Behind the thin chemical lining of a valve seat we need an elastic layer that presses the lining against the closing disc. Datum: valve centre, y along the pipe.

The lining is PTFE. Its back is 124.9 mm in diameter over the middle, with a flat 32 mm wide at each stem hole for the disc's hub, 120.6 mm across the two, and its flared ends have their backs at y ±27.8, out to 149 mm. Outside lies a stiff ring: bore 133 mm, outside 156.1 mm, 46 mm wide, with two 22 mm stem holes. The layer must bond to both. All of it goes into an iron pocket of 156 mm bore, 56 mm long, and should seal there beside the ring. Pipe flanges close on the iron faces. The 19.01 mm stem passes through and should be gripped.

The disc pushes the lining out 0.4 mm a side, 20,000 times, at -20 to 120 °C. Liquid does not normally reach this layer. Quantity: 3,000 a year.

EPDM stays elastic from -20 to 120 °C, and the lining keeps oil away from it. It is compression moulded between lining and ring, both primed, so one step forms it and bonds the cartridge together. The lining's back must be etched with sodium before it is primed, since primer does not hold on bare PTFE.

Between lining and ring it is about 4 mm thick, so the disc's 0.4 mm is a squeeze of a tenth. Behind the lining's flats it is 6.2 mm, and the squeeze about a fifteenth. The rubber runs on into the ring's stem holes and lines the inner 7 mm of each to 18.4 mm, 0.6 mm under the stem. Side pins in the mould form these holes.

It is 57 mm wide, half a millimetre proud of each iron face, so the flanges compress it as they close. Beside the ring, a lip on each side stands out to 156.6 mm and grips the pocket. Each lip is cut back 1 mm at the ring's shoulder, which gives the squeezed rubber somewhere to go.

CAD program (FreeCAD, mm):

```python
"""Seat cushion."""

import FreeCAD as App
import Part
from FreeCAD import Vector
from math import radians, tan

POCKET_D = 156
DRAFT = 2
EDGE = 2
CORNER_R = 1
SEAT_BORE, MOUTH_D, FLARE_D = 122.5, 127, 149
SEAT_W, CUSHION_W, FACING_T, MOUTH_R, LIP_GRIP, LIP_RELIEF = 58, 57, 1.2, 3, 0.6, 1
HUB_FLATS, HUB_FLAT_W, SEAT_HOLE, SLEEVE_D = 118.2, 32, 18.4, 147
BACKING_ID, BACKING_W, BACKING_HOLE = 133, 46, 22
BACKING_GRIP = 0.1
BACKING_LEAD = 1.5
BACKING_CHAMFER = 0.5
BACKING_OD = POCKET_D + BACKING_GRIP
SEAT_SLOPE = (MOUTH_D - HUB_FLATS) / (SEAT_W - HUB_FLAT_W)


def mirrored(points):
    """A half section followed by its mirror image about y = 0."""
    return points + [(x, -y) for x, y in reversed(points) if y]


def turned(points):
    """The mirrored half section, revolved about the Y axis."""
    section = [Vector(x, y, 0) for x, y in mirrored(points)]
    face = Part.Face(Part.makePolygon(section + section[:1]))
    return face.revolve(Vector(0, 0, 0), Vector(0, 1, 0), 360)


def rounded(solid, x, y, radius):
    """The turned solid with its circular edges through (x, y) and (x, -y) filleted."""
    edges = [
        e for e in solid.Edges
        if isinstance(e.Curve, Part.Circle)
        and abs(e.Curve.Radius - x) < 0.001
        and abs(abs(e.Curve.Center.y) - y) < 0.001
    ]
    return solid.makeFillet(radius, edges)


def through_hole(diameter):
    """A cutter along the Z axis, through both sides."""
    return Part.makeCylinder(diameter / 2, 2 * POCKET_D, Vector(0, 0, -POCKET_D))


def waterway(skin):
    """The seat's bore and the room before its flares, enlarged by skin."""
    face, mouth = SEAT_W / 2 - skin, MOUTH_D / 2 + skin * (1 - SEAT_SLOPE)
    room = turned([(0, SEAT_W), (FLARE_D / 2, SEAT_W), (FLARE_D / 2, face), (mouth, face), (mouth - face * SEAT_SLOPE, 0)])
    room = rounded(room, mouth, face, MOUTH_R - skin)
    # Sealing band, leaving a flat for each end of the disc's hub
    flats = HUB_FLATS + 2 * skin
    band = Part.makeCylinder(SEAT_BORE / 2 + skin, SEAT_W, Vector(0, -SEAT_W / 2, 0), Vector(0, 1, 0))
    band = band.common(Part.makeBox(FLARE_D, SEAT_W, flats, Vector(-FLARE_D / 2, -SEAT_W / 2, -flats / 2)))
    return room.fuse(band)


def make_backing_ring():
    lean = BACKING_W / 2 * tan(radians(DRAFT / 2))
    ring = turned([(BACKING_OD / 2, BACKING_W / 2 - BACKING_LEAD), (BACKING_OD / 2 - BACKING_CHAMFER, BACKING_W / 2),
                   (BACKING_ID / 2 + lean, BACKING_W / 2), (BACKING_ID / 2, 0)])
    ring = rounded(ring, BACKING_ID / 2 + lean, BACKING_W / 2, EDGE)
    return ring.cut(through_hole(BACKING_HOLE))


def cushion_outline():
    """The room that rubber, facing and waterway share. A relieved lip on each side of the backing ring grips the body."""
    lip, root = (POCKET_D + LIP_GRIP) / 2, POCKET_D / 2 - LIP_RELIEF
    outline = turned([(0, CUSHION_W / 2), (lip, CUSHION_W / 2), (lip, BACKING_W / 2 + LIP_RELIEF), (root, BACKING_W / 2)])
    return rounded(outline, lip, CUSHION_W / 2, CORNER_R)


cushion = cushion_outline().cut(waterway(FACING_T)).cut(make_backing_ring())
# Rubber lines the ring's holes and grips the stem
cushion = cushion.cut(through_hole(SEAT_HOLE))
for end in (1, -1):
    cushion = cushion.cut(
        Part.makeCylinder(BACKING_HOLE / 2, POCKET_D - SLEEVE_D, Vector(0, 0, end * SLEEVE_D / 2), Vector(0, 0, end))
    )

result = cushion.removeSplitter()
Part.show(result)
```
